Sprung dock contacts press and wipe on this conductor each time a robot comes in to charge, at 48 V and up to 15 A. It lies in a plastic pocket 145.4 × 12.4 mm and 2 mm deep, with corners of 2.2 mm radius, and must stand at least 0.5 mm proud of it. The pocket's floor is 10 mm thick and has two 4.5 mm holes, 50 mm either side of the middle, through which the strip is held and wired from behind. Nothing may stick out of the contact face. It sees rain and dust; 150 a year.

I take brass: it conducts well, doesn't rust, and wears slowly under a wiping contact. Laser cutting from 3 mm sheet gives the whole outline, 145 × 12 mm with 2 mm corners, which drops into the pocket with 0.2 mm of room on each side.

The thickness does two jobs. In a 2 mm pocket it leaves the face 1 mm proud, and it is enough metal for self-clinching M4 studs, pressed in flush from the front. Their two 4 mm holes sit at ±50 mm. The studs both hold the strip and take the lead, so no screw head lies in the contacts' way.

Across the strip the metal is scant: the holes' centres are 6 mm from the long edges, and makers of M4 clinching studs ask for about 7 mm. Pressed in freely, a stud can bulge the edge and use up the 0.2 mm of room in the pocket. So the strip must lie in a close-fitting 12 mm slot in a steel block while its studs are pressed in, and its width at the studs be checked afterwards: it must stay under 12.4 mm.

Current doesn't decide anything here: 15 A over 3 × 12 mm is 0.4 A/mm².

The model, in CadQuery:

```python
"""Charging strip."""

import cadquery as cq

STRIP_L = 145
STRIP_W = 12
STRIP_T = 3
STUD_X = 50

strip = (
    cq.Workplane("XZ", origin=(0, STRIP_T, 0))
    .rect(STRIP_L, STRIP_W)
    .extrude(STRIP_T)
    .edges("|Y")
    .fillet(2)
    .faces("<Y")
    .workplane(origin=(0, 0, 0))
    .pushPoints([(-STUD_X, 0), (STUD_X, 0)])
    .hole(4)  # for self-clinching studs M4
)

result = strip
```
